A balance beam would swing for a long time, so a plate on its pointer moves between two magnets and brakes it. Datum: the first of two screw axes, at the pointer's flat underside; x points away from the fulcrum.

- Two M2 × 16 screws, 10 mm apart in x, come down through the pointer and reach 3.5 mm below it. The pointer is 6 mm wide there. No separate nuts: the plate itself takes the threads.
- The magnets are 20 mm discs with 4.5 mm between them. Their centre lies at x = 16, 53 mm down; the gap's mid plane is 5.5 mm in front of the screws.
- The fulcrum is at x = -262, and the beam swings 2 degrees each way.
- A fixed stop shelf starts at x = 16.5, about 10 mm below the pointer. A steel floor lies 89.5 mm down.
- No contact and no magnetic pull at rest. Low mass.
- 10,000 a year.

Eddy currents want a good conductor that magnets do not attract, and the beam wants little mass: half-hard aluminium 1050, 1.5 mm thick. That leaves 1.5 mm of air on each side.

One progressive die makes it, with the blade hanging from a bent flange 18 mm long. For the M2 screws, collars are drawn 1 mm below the flange and tapped. They give 2.5 mm of thread, about six turns, where the sheet alone gives under four.

The blade's upper part ends at x = 14, so it stays clear of the stop shelf. Below the shelf it widens toward the magnets and covers nearly all of their faces at rest.

At the magnets the swing is 278 × sin 2° = 9.7 mm each way. The blade ends 78.5 mm down, which leaves about 1.5 mm above the steel floor at the lowest point.

The part in OpenSCAD (millimetres):

```openscad
/* Vane. The origin lies in the blade's mid plane, at the flange's left end and level with its top.
From the brief's datum that is x = -4, and 5.5 mm to the front; z points up. */

$fn = 96;

ARM_Z = [-2.5, 10];
VANE_T = 1.5;
VANE_R = 1.5;
VANE_Y = -4;
VANE_FLANGE = 8.5;
VANE_X = [258, 276];
VANE_SCREWS = [262, 272];
SCREW_Y = 1.5;
VANE_M = 2;
VANE_COLLAR = 1;  // drawn and tapped collars under the flange
VANE_OUTLINE = [[258, -55], [267, -57], [260, -81], [279, -81], [292, -44], [276, -37]];  // the blade's lower corners; x and z count from the fulcrum
VANE_CORNER = 1;  // radius of the outline's corners

left = VANE_X[0];
right = VANE_X[1];
top = ARM_Z[0];
eps = 0.01;

// The flange, and the bend that leads down into the blade
bend = VANE_R + VANE_T;  // outer radius

function bend_arc(r, from, to, steps = $fn / 4) = [
    for (i = [0 : steps])
        let (a = from + (to - from) * i / steps)
        [bend - VANE_T / 2 + r * cos(a), -bend + r * sin(a)]
];

module folded() {
    rotate([90, 0, 90])
        linear_extrude(right - left)
            polygon([
                [-VANE_T / 2, -10],
                each bend_arc(bend, 180, 90),
                [VANE_FLANGE, 0],
                [VANE_FLANGE, -VANE_T],
                each bend_arc(VANE_R, 90, 180),
                [VANE_T / 2, -10]
            ]);
}

outline = [[left, top - 5], each VANE_OUTLINE, [right, top - 5]];

module plate() {
    rotate([90, 0, 0])
        linear_extrude(VANE_T, center = true)
            offset(r = VANE_CORNER) offset(delta = -VANE_CORNER)  // outer corners
                offset(r = -VANE_CORNER) offset(delta = VANE_CORNER)  // inner corners
                    polygon([for (p = outline) [p[0] - left, p[1] - top]]);
}

screws = [for (x = VANE_SCREWS) [x - left, SCREW_Y - VANE_Y]];

module vane() {
    difference() {
        union() {
            folded();
            plate();
            for (p = screws)
                translate([p[0], p[1], -(VANE_T + VANE_COLLAR)])
                    cylinder(h = VANE_T + VANE_COLLAR, d = VANE_M + VANE_T);
        }
        for (p = screws)
            translate([p[0], p[1], -(VANE_T + VANE_COLLAR) - eps])
                cylinder(h = VANE_T + VANE_COLLAR + 2 * eps, d = VANE_M);
    }
}

vane();
```
